Design the blade of a backward-curved fan wheel that pushes air through a HEPA filter. A wheel has eleven, so 22,000 are needed a year.

- The blade stands between two parallel plates 34 mm apart, each 1 mm aluminium, which may be pierced to suit it.
- It runs from radius 118 to radius 162, at 18° to the tangent at its inner end and 15° at its outer end.
- The upper plate has an eye of radius 133.5, into which it turns up in a round, so it is flat only from radius 144 outward. Air comes down through the eye and turns outward into the blades.
- The wheel turns at up to 1,600 rpm without a break, and must stay balanced.
- The joint to both plates must not work loose, and should add little mass.

At 22,000 a year a stamping die pays, and one radius keeps the forming die simple. The radii and angles asked for are met by a single arc of 140 mm radius with a 140 mm chord.

I use 1 mm 5052-H32, so a blade weighs about 12 g. At 1,600 rpm it pulls outward with 0.012 × 0.138 × 168² = 47 N. Three lugs below and one above, each 8 × 1 mm, share that; if the upper one took half, it would see 3 MPa in shear. The lugs pass through the plates and their ends are staked over into heads 2 mm wide, so there are no rivets or welds to add mass. Before staking they taper to 4 mm, to find their slots.

The leading edge starts 10 mm high and reaches the full 34 after 40 mm of chord. That is at radius 131, just inside the eye, so the incoming air has room to turn.

The model, in OpenSCAD:

```openscad
// Impeller blade. Curved about z, which is not the wheel's axis: that stands at x = 6.3, y = -44.6.
// z = 0 is the upper face of the lower plate, the wheel's back plate.
// Before staking, each lug is longer by the metal of its head.

$fn = 720;

T = 1;  // sheet of the blade and of both plates
BLADE_H = 34;
BLADE_R = 140;
CHORD = 140;
NOSE_L = 40;  // the leading edge slopes back
NOSE_H = 24;
LUG_W = 8;
LUG_TIP = 4;
HEAD_W = 2;
HEAD_H = 0.6;
LUG_L = T + HEAD_H * HEAD_W / T * 2 * LUG_W / (LUG_W + LUG_TIP);  // before staking
BACK_LUGS = [-20, 0, 20];  // degrees from the middle of the blade
TOP_LUG = 12;

staked = true;

function lug(angle, z, way) =
    let (
        y = BLADE_R * sin(angle),
        half = way * cos(angle) / 2,
        flank = [[LUG_W, 0], [LUG_W, T], if (!staked) [LUG_TIP, LUG_L]]
    )
    [
        for (p = flank) [y + half * p[0], z + way * p[1]],
        for (i = [len(flank) - 1 : -1 : 0]) [y - half * flank[i][0], z + way * flank[i][1]]
    ];

// A blade as its forming die sees it: along the chord, and up from the back plate.
module blade_outline() {
    polygon([
        [-CHORD / 2, 0],
        for (angle = BACK_LUGS) each lug(angle, 0, -1),
        [CHORD / 2, 0],
        [CHORD / 2, BLADE_H],
        each lug(TOP_LUG, BLADE_H, 1),
        [NOSE_L - CHORD / 2, BLADE_H],
        [-CHORD / 2, BLADE_H - NOSE_H]
    ]);
}

module curved_sheet() {
    difference() {
        cylinder(r = BLADE_R + T / 2, h = 3 * BLADE_H, center = true);
        cylinder(r = BLADE_R - T / 2, h = 3 * BLADE_H + 2, center = true);
    }
}

module head(angle) {
    rotate(angle)
        translate([BLADE_R, 0, 0])
            linear_extrude(HEAD_H)
                square([HEAD_W, LUG_W], center = true);
}

module blade() {
    intersection() {
        rotate([90, 0, 90])
            linear_extrude(2 * BLADE_R)
                blade_outline();
        curved_sheet();
    }
    if (staked) {
        for (angle = BACK_LUGS)
            translate([0, 0, -T])
                mirror([0, 0, 1])
                    head(angle);
        translate([0, 0, BLADE_H + T])
            head(TOP_LUG);
    }
}

blade();
```
